A cross wall is needed between the battery bay and the steering gear of an electric tow tug; it also carries the front edge of the electrics panel and the stop that halts the battery tray. With x forward from the tug's rear datum, y left from its centreline and z up from the floor, it stands on the deck at z 203, meets the left side plate at y 341, keeps between x 782 and 794 below z 470, and stays clear of door stiffeners that reach in to y -328. Two rubber mounts with M6 studs sit at x 760, y ±260, z 490 and carry half of a 15 kg panel, while an M20 x 1.5 index plunger along x at y -290, z 283 stops a 56 kg battery rolled out by hand; 60 are made a year.

The wall has to be thin, yet hold threads and carry a panel edge. I cut it from 6 mm S235 and fold its top back into a 50 mm lip. The lip brings the mounts' seat to z 490 and x 760 and stiffens the top edge, so no separate bracket is needed. Six millimetres gives the M6 studs one diameter of thread and lets the plunger's M20 x 1.5 thread be cut straight into the sheet.

The plate occupies x 786 to 792. It is welded to the deck and the left side plate. On the right it ends at y -320, 8 mm short of the door's stiffeners, so that edge stands free.

Two windows, 76 x 190 mm with 30 mm corners, are cut at y ±228. The right one leaves 14 mm of plate beside the plunger's hole, and 20 mm remain on the hole's other side. Powder coating follows tapping.

The part in CadQuery (millimetres):

```python
"""Front bulkhead."""

import cadquery as cq

BEND_R = {2: 2, 3: 3, 5: 6, 6: 8}  # inside radius by thickness
HALF, SIDE_T = 346, 5
INNER = HALF - SIDE_T
BASE_Z, BASE_T = 193, 10
DECK = BASE_Z + BASE_T
BULKHEAD_T, FRONT_X, BULKHEAD_TOP, BULKHEAD_LIP = 6, 786, 490, 50
FOLLOWER_D = 16
FOLLOWER_Z = 10
PLUNGER_Y = -290
PLUNGER_Z = 62
TRAY_Z = DECK + FOLLOWER_Z + FOLLOWER_D / 2
MOUNTS = [(FRONT_X - 26, y) for y in (-260, 260)]

face, free_edge = FRONT_X + BULKHEAD_T, 320
inside_r = BEND_R[BULKHEAD_T]
outside_r = inside_r + BULKHEAD_T

bulkhead = (
    cq.Workplane("XZ", origin=(0, INNER, 0))
    .moveTo(face, DECK)
    .lineTo(face, BULKHEAD_TOP - outside_r)
    .tangentArcPoint((-outside_r, outside_r))
    .lineTo(face - BULKHEAD_LIP, BULKHEAD_TOP)
    .lineTo(face - BULKHEAD_LIP, BULKHEAD_TOP - BULKHEAD_T)
    .lineTo(FRONT_X - inside_r, BULKHEAD_TOP - BULKHEAD_T)
    .tangentArcPoint((inside_r, -inside_r))
    .lineTo(FRONT_X, DECK)
    .close()
    .extrude(INNER + free_edge)
)

windows = (
    cq.Workplane("YZ", origin=(FRONT_X, 0, 340))
    .rarray(456, 1, 2, 1)
    .rect(76, 190)
    .extrude(BULKHEAD_T)
    .edges("|X")
    .fillet(30)
)
mount_holes = (
    cq.Workplane("XY", origin=(0, 0, BULKHEAD_TOP))
    .pushPoints(MOUNTS)
    .circle(6 / 2)
    .extrude(-BULKHEAD_T)
)
plunger_hole = (
    cq.Workplane("YZ", origin=(FRONT_X, PLUNGER_Y, TRAY_Z + PLUNGER_Z))
    .circle(20 / 2)
    .extrude(BULKHEAD_T)
)

result = bulkhead.cut(windows).cut(mount_holes).cut(plunger_hole)
```
